This half of a toy dinosaur's left arm faces the body and carries the shoulder joint. A child poses the arm, and it must stay put: its own weight asks for 3 mN·m. Distances inward are from the seam with the outer half; the origin is the shoulder axis.

- The torso has an 8.3 mm bore from 5.5 to 11 mm inward. An 11 mm washer can bear on its inner end.
- Round the bore's mouth is a recess with its floor at 6.4 mm, for a rubber ring 8 × 1.5 mm.
- A curved slot, radii 5.8 to 9 mm and about 150° long, has its middle 42° below the arm's own rearward line at mid-swing. The arm should stop 45° each way.
- The outer half has 3.6 mm spigots with screw holes 13 mm forward, 2 mm down, and 35.5 mm forward, 32.5 mm up.
- A claw neck, 2.2 × 6 mm, crosses the seam 42.2 mm forward and 26.5 mm up, with its flange 1.7 mm above the hand's flat underside.

We need 60,000 a year.

Pivot, brake face and stop all belong on this half, so I mould them in one piece with its 1.5 mm ABS shell.

The shoulder is a flat face 5.2 mm from the seam. That leaves 1.2 mm for the 1.5 mm ring, and 1.25 mm once the ring has pushed the arm out by the washer's 0.05 mm of play. This is a 17 % squeeze, which gives the friction. Its torque is to be tested against the 3 mN·m needed.

A 7.9 mm peg runs through the bore and ends 11.05 mm from the seam, 0.05 mm past the torso's inner face. The washer is therefore clamped to the peg, not to the torso, and the arm still turns. The peg has a pilot hole for a 2.6 mm screw, 8 mm deep.

A curved lug, 60° long between radii of 6.1 and 8.7 mm, enters the slot by 4 mm. 150° less 60° leaves 45° each way.

Two screw wells take the outer half's spigots, with the heads on the hidden side. Half of the claws' slot opens at the seam.

CAD program (CadQuery, mm):

```python
"""Left inner arm."""

import math
import cadquery as cq

DRAFT = 0.7  # degrees on ribs, bosses and end walls
THIN_WALL = 1.5  # arms, jaw, tail and inner parts
RIB = 1.2
LEAD_IN = 0.4  # chamfer on journals, spigots and seats
FAR = 45  # reach of features that end in the skin
BIG_LENGTH, BIG_PILOT, BIG_POST = 8, 2.05, 5.4
SMALL_CLEAR, SMALL_SPIGOT, SMALL_SPIGOT_HIGH, SMALL_WELL, SMALL_FLOOR = 2.4, 3.6, 0.8, 4.7, 2
SHOULDER_FACE = 25.5
SHOULDER_SEAT = 20
SHOULDER_PEG = 8
ARM_LUG, ARM_LUG_WIDE, ARM_LUG_RADII, ARM_LUG_DEEP = -42, 60, (6.1, 8.7), 4  # it runs in a curved slot of the torso and ends the swing
ARM_COUNT, ARM_SPOTS, ARM_LEAN = 38, (6, 4), 0.02
ARM_ROWS = (
    (10, 0), (6, 8, 6, -8, 6.5, 2.1, 0.5), (-2, 9, -2, -9, 7.5, 2.1, 0.5), (-12, 5, -15, -9, (6.5, 5), 2.1, 0.5), (-18, 4, -27, -10, (6.5, 5.5), 2.1, 0.5),
    (-20, 6, -36, -5, 7, 2.1, 0.5), (-20, 12, -35, 10, 7.5, 2.1, 0.5), (-20, 20, -33, 20, 7, 2.1, 0.5), (-18, 31, -33, 24, 8.5, 2.2, 0.5),
    (-27, 39, -34, 26, 9.5, 2.3, 0.5), (-39, 38, -36, 26, 9.5, 2.5, 0.5), (-46, 30, -37, 24, 9.5, 2.7, 0.5), (-46, 21, -37, 21, 9, 2.7, 0.5))
ARM_SWELLS = (((-40, 0, 37), (9, 2.5, 7), (-0.3, 0, 0.4)),)
ARM_Y, ARM_FACE = 31, 5.2  # its seam from the robot's middle, and its shoulder face from that seam
ARM_SCREWS = [(-13, -2), (-35.5, 32.5)]
CLAWS = (-42.2, 26.5)
CLAW_NECK = (2.2, 6)
FINGER_CREASES = [(-30, 46), (-52, 46), (-52, 20), (-43, 20), (-43, 30), (-33, 33)], 2.8, 5.4


def running(steps):
    """Running totals of the steps, from 0."""
    totals = [0]
    for step in steps:
        totals.append(totals[-1] + step)
    return totals


def interval(run, s):
    """Index of the last running total that is not past s."""
    return sum(v <= s for v in run) - 1


def blended(rows, count):
    """Evenly spaced sections on smooth curves through the rows."""
    pair = lambda v: v if isinstance(v, tuple) else (v, v)
    full = [[*r[:4], *pair(r[4]), *pair(r[5]), r[6]] if len(r) > 2 else None for r in rows]
    tips = [full[0] is None, full[-1] is None]
    for k, near in ((0, 1), (-1, -2)):
        full[k] = full[k] or [*rows[k], *rows[k], 0, 0, *full[near][6:]]
    moves = [(math.dist(a[:2], b[:2]), math.dist(a[2:4], b[2:4]), a[4] - b[4]) for a, b in zip(full, full[1:])]
    steps = [max(first, second) / 2 + math.hypot(first + second, 2 * wider) / 4 for first, second, wider in moves]
    rates = [[(v - u) / h for u, v in zip(a, b)] for a, b, h in zip(full, full[1:], steps)]
    between = [[(p * k + q * h) / (h + k) if i < 6 or p * q > 0 else 0 for i, (p, q) in enumerate(zip(a, b))]
               for a, b, h, k in zip(rates, rates[1:], steps, steps[1:])]
    slopes = [rates[0], *between, rates[-1]]
    for k in (0, -1):
        if tips[k]:
            rate, mid = [1.3 * v for v in rates[k]], full[k][8]
            dx, dz = rate[0] - rate[2], rate[1] - rate[3]
            slopes[k] = [dx * (1 - mid), dz * (1 - mid), -dx * mid, -dz * mid, rate[4], rate[5], 0, 0, 0]
    run, sections = running(steps), []
    for i in range(count):
        s = 1.2 * tips[0] + (run[-1] - 1.2 * sum(tips)) * i / (count - 1)
        k = min(interval(run, s), len(steps) - 1)
        t, h = (s - run[k]) / steps[k], steps[k]
        weights = (1 + 2 * t) * (1 - t) ** 2, t * (1 - t) ** 2 * h, t * t * (3 - 2 * t), t * t * (t - 1) * h
        sections.append([sum(w * v for w, v in zip(weights, values)) for values in zip(full[k], slopes[k], full[k + 1], slopes[k + 1])])
    return sections


def outline(row, spots, lean):
    """Points round one section: from +y over its first end to -y, and back over its second end."""
    xa, za, xb, zb, left, right, full_a, full_b, mid = row
    a, b = cq.Vector(xa, 0, za), cq.Vector(xb, 0, zb)
    centre, points = b + (a - b) * mid, []
    for half, end, power, way, count in ((right, a, full_a, 1, spots[0]), (-left, a, full_a, -1, spots[0]), (-left, b, full_b, 1, spots[1]),
                                         (right, b, full_b, -1, spots[1])):
        high = (end - centre).Length
        unit = [(math.cos(t) ** (2 / power), math.sin(t) ** (2 / power)) for t in (k * math.pi / 120 for k in range(61))]
        fine = [(c * half, s * (high - lean * c * abs(half))) for c, s in unit][::way]
        turn = [abs(math.atan2(q[1] - p[1], abs(q[0] - p[0]))) for p, q in zip(fine, fine[1:])]
        run = running(math.dist(p, q) / (high + abs(half)) + 0.2 * abs(v - u) for p, q, u, v in zip(fine, fine[1:], [turn[0], *turn], turn))
        for k in range(count):
            s = run[-1] * k / count
            i = interval(run, s)
            y, h = (u + (v - u) * (s - run[i]) / (run[i + 1] - run[i]) for u, v in zip(fine[i], fine[i + 1]))
            points.append(centre + (end - centre) * (h / high) + cq.Vector(0, y, 0))
    return points


def surface():
    """The arm's sections as rings of (point, outward normal)."""
    def swollen(p):
        for (x, y, z), (a, b, c), (dx, dy, dz) in ARM_SWELLS:
            p = p + sum((cq.Vector(dx, side * dy, dz) * math.exp(-((p.x - x) / a) ** 2 - ((p.y - side * y) / b) ** 2 - ((p.z - z) / c) ** 2)
                         for side in (-1, 1)), cq.Vector())
        return p

    net = [[swollen(p) for p in outline(row, ARM_SPOTS, ARM_LEAN)] for row in blended(ARM_ROWS, ARM_COUNT)]
    last, size = ARM_COUNT - 1, len(net[0])
    normal = lambda i, j: (net[min(i + 1, last)][j] - net[max(i - 1, 0)][j]).cross(net[i][(j + 1) % size] - net[i][j - 1]).normalized()
    out = math.copysign(1, normal(last // 2, 0).y)
    return [[(net[i][j], normal(i, j) * out) for j in range(size)] for i in range(ARM_COUNT)]


def sculpt(rings, inset):
    """The inner side of the arm, lofted inset under its skin. It runs a little past the parting."""
    first, last = -ARM_SPOTS[1], ARM_SPOTS[0]
    past = 3 if inset > 1.2 else 2
    wires = []
    for ring in rings:
        wires.append([p - n * inset for p, n in (ring[j % len(ring)] for j in range(first - past, last + past + 1))])
    for k in (0, -1):
        centre = sum(wires[k], cq.Vector()) * (1 / len(wires[k]))
        square = sum(((p - centre).cross(q - centre) for p, q in zip(wires[k], wires[k][1:])), cq.Vector()).normalized()
        wires[k] = [p - square * (p - centre).dot(square) for p in wires[k]]
    return cq.Solid.makeLoft([
        cq.Wire.assembleEdges([cq.Edge.makeSpline(points, parameters=list(range(len(points)))), cq.Edge.makeLine(points[-1], points[0])])
        for points in wires])


def slope(degrees):
    return math.tan(math.radians(degrees))


def polar(radius, degrees):
    return radius * math.cos(math.radians(degrees)), radius * math.sin(math.radians(degrees))


def box(u0, u1, v0, v1):
    return [(u0, v0), (u1, v0), (u1, v1), (u0, v1)]


def prism(corners, tip, root, draft=DRAFT, grow=0, at=None):
    """An outline of corners (x, z) drawn out along y. It has its size at tip (or at), and widens toward root by the draft."""
    grow += slope(draft) * abs(root - (tip if at is None else at))
    flat = [cq.Vector(u, v, 0) for u, v in corners]
    hand = math.copysign(1, sum(p.cross(q).z for p, q in zip(flat, flat[1:] + flat[:1])))
    points = []
    for k, p in enumerate(flat):
        into, onto = (p - flat[k - 1]).normalized(), (flat[(k + 1) % len(flat)] - p).normalized()
        p = p + cq.Vector(into.y + onto.y, -into.x - onto.x, 0) * (hand * grow / (1 + into.dot(onto)))
        points.append((p.x, p.y))
    if tip > root:
        points.reverse()
    return cq.Workplane("XZ", origin=(0, root, 0)).polyline(points).close().extrude(root - tip, taper=draft)


def turned(profile, place=(0, 0)):
    """A profile of (radius, y) revolved about an axis along y at a place (x, z)."""
    x, z = place
    return (cq.Workplane("XY", origin=(x, 0, z)).transformed(rotate=(0, 37, 0))
            .polyline(profile).close().revolve(360, (0, 0, 0), (0, 1, 0)))


def peg(place, tip, root, d, draft=DRAFT, lead=0, mouth=0):
    """A round post or hole along y at a place (x, z), d across at its tip and wider toward its root; lead chamfers the tip, and mouth flares the root."""
    long, r = abs(root - tip), d / 2
    wide = r + long * slope(draft)
    profile = [(0, 0), *([(r - lead, 0), (r + lead * slope(draft), lead)] if lead else [(r, 0)]),
               *([(wide - mouth * slope(draft), long - mouth), (wide + mouth, long)] if mouth else [(wide, long)]), (0, long)]
    way = math.copysign(1, root - tip)
    return turned([(u, tip + way * h) for u, h in profile], place)


def arc(tip, root, radii, middle, wide, at):
    """A drafted piece of a ring along y, wide degrees about its middle; its end faces are radial at y = at."""
    inner, outer = radii
    wedge = prism([(0, 0), *(polar(3 * outer, middle + k * wide / 2) for k in (-1, 0, 1))], tip, root, draft=0.55, at=at)
    ring = peg((0, 0), tip, root, 2 * outer).cut(peg((0, 0), root, tip, 2 * (inner - abs(root - tip) * slope(DRAFT))))
    return ring.intersect(wedge)


def well_post(place, reach):
    """The tube round a screw's well, with a seat for the spigot."""
    r, deep = SMALL_WELL / 2 + RIB, SMALL_SPIGOT_HIGH + 0.1
    return turned([(r, 0), (r + reach * slope(DRAFT), reach), (SMALL_CLEAR / 2, reach), (SMALL_CLEAR / 2, deep),
                   (SMALL_SPIGOT / 2 + 0.08, deep), (SMALL_SPIGOT / 2 + 0.08, 0.2), (SMALL_SPIGOT / 2 + 0.28, 0)], place)


def half_space(y, side):
    """All that lies on one side of a parting plane."""
    return cq.Workplane("XY").box(900, 200, 900).translate((0, y + 100 * side, 0))


def crease(rings, field, near, far):
    """What a lengthwise crease takes from the skin: a step at near, from which the skin runs out nearly level to far."""
    stretched = sculpt(rings, 0).transformGeometry(cq.Matrix([[1, 0, 0, 0], [0, 3, 0, -2 * far], [0, 0, 1, 0], [0, 0, 0, 1]]))
    return (prism(field, -FAR, FAR, at=0)
            .intersect(half_space(near, 1))
            .intersect(half_space(far + 0.5, -1))
            .cut(cq.Workplane(obj=stretched)))


def arm_skin(rings, inset):
    x, z = CLAWS
    return cq.Workplane(obj=sculpt(rings, inset)).cut(prism(box(x - 12, x + 6.6, z - 9, z), -6, 15, grow=inset, at=0, draft=1))


def make_left_inner_arm():
    rings = surface()
    middle = arm_skin(rings, THIN_WALL / 2)
    end, face = ARM_Y - SHOULDER_SEAT + 0.05, ARM_Y - SHOULDER_FACE

    # the bare half shell
    half = arm_skin(rings, 0).intersect(half_space(0, 1)).cut(arm_skin(rings, THIN_WALL))
    half = half.cut(crease(rings, *FINGER_CREASES))

    # posts, ended in the middle of the wall
    for place in ARM_SCREWS:
        half = half.union(well_post(place, 15).intersect(middle))

    # flat shoulder face with the peg and the lug
    half = half.union(peg((0, 0), ARM_FACE - THIN_WALL, 9, 34, draft=0).intersect(middle))
    half = half.cut(peg((0, 0), ARM_FACE, 12, 28, draft=45))
    half = half.union(peg((0, 0), end, ARM_FACE - 0.5, SHOULDER_PEG - 0.1, draft=0.55, lead=LEAD_IN))
    half = half.union(peg((0, 0), 1.2, ARM_FACE - 0.5, BIG_POST))
    room = middle.intersect(half_space(ARM_FACE - 0.5, -1))
    half = half.union(arc(face + ARM_LUG_DEEP, 0, ARM_LUG_RADII, ARM_LUG, ARM_LUG_WIDE, face).cut(room))

    # claw opening, screw wells and the shoulder screw's pilot
    x, z = CLAWS
    half = half.cut(prism(box(x - CLAW_NECK[0] / 2, x + CLAW_NECK[0] / 2, z - 0.5, z + THIN_WALL + 0.3), CLAW_NECK[1] / 2 + 0.1, -1, grow=0.08))
    for place in ARM_SCREWS:
        half = half.cut(peg(place, SMALL_FLOOR, 15, SMALL_WELL))
    return half.cut(peg((0, 0), end - BIG_LENGTH, end, BIG_PILOT - 0.1, draft=0.55, mouth=0.3))


result = make_left_inner_arm()
```
